- Core of a 100 mm mecanum wheel: keeps its two side plates apart, centred and in step.
- Plates: 1.52 mm thick, outer faces 50 mm apart, with a 24.6 mm centre bore.
- On a 47.5 mm circle each plate has three 4.5 mm holes at 0, 120 and 240° for M4 bolts, and three 5 mm holes between them.
- The bolts pass right through and clamp plates and hub together.
- Hub: a 21.8 mm pilot, 4 mm long, enters from one side through the plate.
- Rollers turn all round, 31 mm from the axis at the nearest.
- Load: 54 N and up to 2 N m a wheel.
- It must be impossible to fit a plate one hole out of step.
- 1,600 a year; weight matters.

At 1,600 a year a small mould pays, and the wrong-fit rule asks for details that cost nothing once they are in it. I mould the spacer in PA6.

Three pegs of 4.85 mm at each end fill the 5 mm holes. They cannot enter the 4.5 mm ones, so a plate goes on only in step. A 24.3 mm spigot, 1.4 mm high, centres each plate and stays below its outer face. The 22 mm bore takes the hub's pilot.

A solid block would sink and weigh too much. Instead there are two tubes with walls of 1 to 1.6 mm, six bosses, ribs and a thin web at mid-length. All but the short pegs and spigots drafts 0.6° from the middle toward both ends, so the halves of the mould draw apart. The bolts run inside three of the bosses, which take their clamping force. At 58 mm across, the spacer leaves 2 mm to the rollers.

CAD program (FreeCAD, mm):

```python
"""Wheel spacer. Two tubes, six bosses and a web in the middle, with draft toward both ends; a spigot centres each plate, and three pegs clock it."""

from math import radians, tan
import FreeCAD as App
import Part
from FreeCAD import Vector

WHEEL_W = 50
PLATE_T = 1.52
WHEEL_PCD, WHEEL_HOLES, WHEEL_HOLE_D = 47.5, 6, 5
BOLT_ANGLES, PEG_ANGLES = (0, 120, 240), (60, 180, 300)  # a peg is too thick for a bolt's hole, so a plate goes on only with its tabs in step
SPACER_L = WHEEL_W - 2 * PLATE_T
SPACER_D, SPACER_BORE, SPACER_SPIGOT_D, SPACER_SPIGOT_H = 58, 22, 24.3, 1.4
SPACER_WALL, SPACER_RIB, SPACER_DRAFT, MOULDED_FILLET = 1.2, 2.4, 0.6, 0.4  # cored from both ends
BOLT_BOSS_D, BOLT_BORE = 6.9, 4.3  # each at its narrowest
PEG_D, PEG_BOSS_D, PEG_BORE = WHEEL_HOLE_D - 0.15, 5.4, 2.5  # they clock the two plates to within 0.3 at the rollers

ORIGIN, X, Z = Vector(0, 0, 0), Vector(1, 0, 0), Vector(0, 0, 1)

half, web = SPACER_L / 2, SPACER_WALL / 2
lean, bore, spigot, rim = half * tan(radians(SPACER_DRAFT)), SPACER_BORE / 2, SPACER_SPIGOT_D / 2, SPACER_D / 2
top, drum = half + SPACER_SPIGOT_H, rim - SPACER_WALL

section = [(bore - lean, 0), (rim, 0), (rim - lean, half), (drum, half), (drum - lean, web), (spigot + lean, web), (spigot, half), (spigot, top), (bore, top)]
profile = Part.makePolygon([Vector(x, 0, z) for x, z in section + section[:1]])
spacer = Part.Face(profile).revolve(ORIGIN, Z, 360)
web_corners = [e for e in spacer.Edges if isinstance(e.Curve, Part.Circle) and abs(e.CenterOfMass.z - web) < 0.01]
spacer = spacer.makeFillet(MOULDED_FILLET, web_corners)

# the wedge narrows along y, so it is stood up on z
inner, outer, side = drum - 2.5, drum + 0.5, SPACER_RIB / 2
rib = Part.makeWedge(inner, 0, -side - lean, -side, inner + lean, outer, half, side + lean, side, outer - lean)
rib = rib.rotated(ORIGIN, X, 90)
solids = [rib.rotated(ORIGIN, Z, 90 + i * 360 / WHEEL_HOLES) for i in range(WHEEL_HOLES)]

holes = []
place = Vector(0, WHEEL_PCD / 2, 0)
for angles, boss, hole, height in ((BOLT_ANGLES, BOLT_BOSS_D / 2, BOLT_BORE / 2, half), (PEG_ANGLES, PEG_BOSS_D / 2, PEG_BORE / 2, top)):
    posts = [Part.makeCone(boss + lean, boss, half, place)]
    if height > half:
        peg = Part.makeCylinder(PEG_D / 2, top, place)
        posts.append(peg.makeChamfer(0.3, [e for e in peg.Edges if e.CenterOfMass.z > top - 0.01]))
    bored = Part.makeCone(hole, hole + lean, height, place)
    for angle in angles:
        solids += [post.rotated(ORIGIN, Z, angle) for post in posts]
        holes.append(bored.rotated(ORIGIN, Z, angle))

spacer = spacer.fuse(solids).removeSplitter().cut(holes)
result = spacer.fuse(spacer.mirror(ORIGIN, Z)).removeSplitter()
Part.show(result)
```
